This rod carries one corner of an air-floated table. It stands in a deep well in the air piston and leans a little as the table sways, like a pendulum upside down.

Heights are below the table's underside. A steel plate under the table has a central boss, 20 mm across, that ends at 9 mm, with an M6 thread right through. At 109 mm is the hardened floor of the well. On it stands a hardened pivot, 8 mm long with a 6 mm shank; its crowned end must stand 2 mm out of the rod, and its other end has a 5 mm flat. The well's bore is 16 mm, and 14 mm over the last 3 mm. Keep 2 mm free all round.

A rubber ring of 9 mm bore and 4 mm cord, at 96 mm, centres the rod softly. The air regulator goes up to 0.7 MPa, so the piston can push with 0.7 MPa x 3019 mm² = 2110 N at most. Nobody can reach the well to clean or oil it. 48 a year.

With 2 mm free all round in a 16 mm bore, the rod can be 12 mm thick. That is a stock size of drawn bar, so only the ends and a groove are turned. Stainless 303 cuts well and won't rust in a closed well.

The load enters through the shoulder under the plate, not through the thread: 2110 / 85 mm² = 25 MPa. The M6 stud only holds the two together. A relief at its root lets the plate seat, and its tip stays 0.5 mm below the plate's top, so the table rests on the plate.

At the foot a hole 6 mm deep takes the pivot with a press fit and leaves 2 mm of it out. The pivot's flat end presses on the hole's floor with 2110 / 19.6 = 108 MPa, well under the steel's yield point.

The rubber ring sits in a groove 5 mm wide and 9 mm in diameter. Below it the rod tapers to 9 mm, which leads the ring on and clears the narrower end of the well.

The model, in CadQuery:

```python
"""Support rod. z points up, and z = 0 lies 11 mm below the table's underside."""

import cadquery as cq

LEAD_IN = 0.8
FLOAT_GAP = 11
THRUST_Z = -98
CENTRING_Z = -85
RELIEF = 2
SUPPORT_ROD_D = 12
ROD_SHOULDER = 2
PIVOT_D = 6
PIVOT_L = 8
PIVOT_OUT = 2

r, low, top = SUPPORT_ROD_D / 2, THRUST_Z + PIVOT_OUT, FLOAT_GAP - 0.5
under, over = CENTRING_Z - 2.5, CENTRING_Z + 2.5

stud = [
    (2.2, ROD_SHOULDER),
    (2.2, ROD_SHOULDER + RELIEF),
    (3, ROD_SHOULDER + RELIEF),
    (3, top - LEAD_IN),
    (3 - LEAD_IN, top),
    (0, top),
]

rod = (
    cq.Workplane("XZ")
    .polyline([
        (0, low),
        (r - 1.5, low),
        (r, low + 3),
        (r, under),
        (4.5, under),
        (4.5, over),
        (r, over),
        (r, ROD_SHOULDER),
        *stud,
    ])
    .close()
    .revolve(360, (0, 0), (0, 1))
)

pivot_hole = (
    cq.Workplane("XY", origin=(0, 0, low))
    .circle((PIVOT_D - 0.03) / 2)
    .extrude(PIVOT_L - PIVOT_OUT)
)

result = rod.cut(pivot_hole)
```
